The bow of a band saw swings through 90° on a shaft of 21.95 mm that turns in an iron knuckle 195 mm wide. Two bosses clamped on the shaft, 42 and 44 mm across, face each other 199 mm apart, one on either side of the knuckle. A ring in each gap must keep the bow from floating sideways by more than 0.25 mm in all, without binding, and take a side push of 300 N. The hinge is oiled by hand and gets some coolant. Two rings per saw make 3,000 a year.

The gaps add up to 4 mm. Two rings of 1.9 leave 0.2 mm of float, enough for the bow to swing freely and inside the limit, but only while every length is true. The limit leaves 0.05 for the errors of knuckle, shaft and both rings, and 0.1 each on knuckle and shaft could already take up all the float or double it. So 1.9 is only the middle size: the rings must be made from 1.8 to 2.0 in steps of 0.05, and the fitter picks the pair that leaves 0.1 to 0.2 by the feeler gauge.

I turn them from free-cutting bar and part them off, which holds the thickness better than punched sheet and needs no tool of its own. They are blackened.

The bore is 22.2, a loose fit on the shaft, since the ring only has to stay in place and not to guide. An outside diameter of 36 keeps it within both bosses, so it is backed all round. The face is then 631 mm², and 300 N presses on it with only 0.5 MPa, so plain steel on oiled iron will do.

CAD program (build123d, mm):

```python
"""Hinge spacer."""

from functools import cache
from build123d import *

ADD = Mode.ADD
CUT = Mode.SUBTRACT
X, Y, Z = Vector(1, 0, 0), Vector(0, 1, 0), Vector(0, 0, 1)


def at(point, way=Z, across=None):
    """The place with its origin at point, its z along way and its x along across."""
    way = Vector(way).normalized()
    guide = Vector(across) if across is not None else (Y if abs(way.X) > 0.9 else X)
    return Plane(origin=point, x_dir=guide - way * guide.dot(way), z_dir=way).location


HINGE_D = 22


def bosses(diameter, places, way, length, mode=ADD):
    with Locations(*[at(place, way) for place in places]):
        Cylinder(diameter / 2, length, align=(Align.CENTER, Align.CENTER, Align.MIN), mode=mode)


def disc(diameter, z, mode=ADD):
    bosses(diameter, [(0, 0, min(z))], Z, abs(z[1] - z[0]), mode)


@cache
def make_ring(bore, outside, height):
    with BuildPart() as ring:
        disc(outside, (0, height))
        disc(bore, (0, height), CUT)
    return ring.part


result = make_ring(HINGE_D + 0.2, 36, 1.9)
```
